The sensor looks out through this cap at the bottom of a vacuum jacket. Zero is the top face of the tool's mounting ring, positive upward.

The ring is 12.7 mm thick with an 81 mm hole. On top of it sits the jacket's foot, with an 80 mm bore 16 mm deep, to which the cap must seal. A cold vessel hangs inside, 66 mm across with its insulation; it tapers below −43 mm to about 41 mm across and ends at −52.5 mm. It must not be touched. Under the ring, the heads of eight screws, 7.6 mm across, stand on a 102 mm circle and leave 94.4 mm free between them.

The sensor's face is at −46.5 mm and may be at most 15 mm from the outside. It is a magnetic sensor, so nothing here may conduct or be magnetic. Outside pressure is 1 bar, with vacuum inside. The cap passes 20 mm above a power conductor. 200 a year are needed.

No conductor is allowed in front of the sensor, which rules out metal. The nose is turned hollow from glass-epoxy laminate rod (G-10 or G-11); at 200 a year this needs no mould. Phenolic laminate would be easier to turn, but it takes up water from the air and gives it off into the vacuum.

Its floor runs from −54 to −58 mm: 1.5 mm below the insulation, and 11.5 mm from the sensor's face to the outside. Treated as a clamped disc of the full 35 mm bore radius, the 4 mm floor sees 0.75 × 0.1 × 35²/4² = 5.7 MPa, which is low for this laminate.

Inside, a 70 mm bore clears the insulation by 2 mm all round, and a cone follows the vessel's taper. Outside, a 30 mm radius rounds the lower edge and still leaves about 3.5 mm of wall at the floor's corner.

A 79.9 mm spigot goes up through the ring and 12 mm into the foot, where epoxy seals the 0.05 mm gap. The 94 mm body forms a shoulder under the ring, so air pressure pushes the nose against a face and doesn't rest on the glue.

The part in FreeCAD (millimetres):

```python
"""Nose."""

import math

import FreeCAD as App
import Part
from FreeCAD import Vector

BOND = 0.1  # comes off a spigot that is set in epoxy
RING_T = 12.7
NOSE_SPIGOT = 80
NOSE_Z, NOSE_R, NOSE_WALL = -58, 30, 4


def half_section():
    """The face that the nose is revolved from, with its outer corner rounded."""
    spigot_r = (NOSE_SPIGOT - BOND) / 2
    arc_start = Vector(47 - NOSE_R, 0, NOSE_Z)
    arc_end = Vector(47, 0, NOSE_Z + NOSE_R)
    bulge = NOSE_R * math.sqrt(0.5)
    arc_mid = Vector(47 - NOSE_R + bulge, 0, NOSE_Z + NOSE_R - bulge)
    rounding = Part.Arc(arc_start, arc_mid, arc_end).toShape()
    outline = Part.makePolygon([
        arc_end,
        Vector(47, 0, -RING_T),
        Vector(spigot_r, 0, -RING_T),
        Vector(spigot_r, 0, 11),
        Vector(39.2, 0, 12),
        Vector(35, 0, 12),
        Vector(35, 0, -44),
        Vector(22, 0, NOSE_Z + NOSE_WALL),
        Vector(0, 0, NOSE_Z + NOSE_WALL),
        Vector(0, 0, NOSE_Z),
        arc_start,
    ])
    return Part.Face(Part.Wire([rounding] + outline.Edges))


nose = half_section().revolve(Vector(0, 0, 0), Vector(0, 0, 1), 360)

result = nose
Part.show(result)
```
